A sheet-metal hood covers the coupling between a motor and a gearbox, and its gearbox end has to be closed. The hood is 128 mm wide and 214 mm high outside, with 38 mm outer radii at its top corners. It stands on a deck, and a 30 mm shaft passes through this end on the centreline, 142 mm above the deck. For service the hood is lifted straight up while shaft and coupling stay in place. A fixed plate on the deck, 60 mm wide and reaching up to the shaft's axis, stands 1.5 mm beyond this end and closes what is left open under the shaft. The end carries no load but a knock or a hand. We need 40 a year, for indoor use.

Because the hood lifts off over a shaft that stays, a round hole won't do: the opening has to run down to the lower edge. I make it a slot 36 mm wide whose round top is centred on the shaft, 142 mm up. That leaves 3 mm all round the shaft, and the fixed plate overlaps the slot by 12 mm on each side.

The outline repeats the hood's, with 38 mm corners, so the plate lies flush on the hood's edge and can be welded there. It is 2 mm DC01, laser-cut and left flat. The slot leaves a 46 mm leg on each side and 54 mm of plate above it. The plate is powder-coated together with the hood.

The part in CadQuery (millimetres):

```python
"""Guard end."""

import cadquery as cq

HIGH_Z = 775
PAD_T = 10
MOTOR_H = 132
AXIS_Z = HIGH_Z + PAD_T + MOTOR_H
B6206 = (30, 62, 16)
GUARD_W = 128
GUARD_H = 214
GUARD_R = 36
GUARD_T = 2
GUARD_SLOT = B6206[0] + 6


def make_guard_end():
    r = GUARD_R + GUARD_T
    plate = (
        cq.Workplane("YZ")
        .center(0, GUARD_H / 2)
        .rect(GUARD_W, GUARD_H)
        .extrude(GUARD_T)
        .edges("|X and >Z")
        .fillet(r)
    )
    slot = (
        cq.Workplane("YZ")
        .slot2D(2 * (AXIS_Z - HIGH_Z) + GUARD_SLOT, GUARD_SLOT, 90)
        .extrude(GUARD_T)
    )
    return plate.cut(slot)


result = make_guard_end()
```
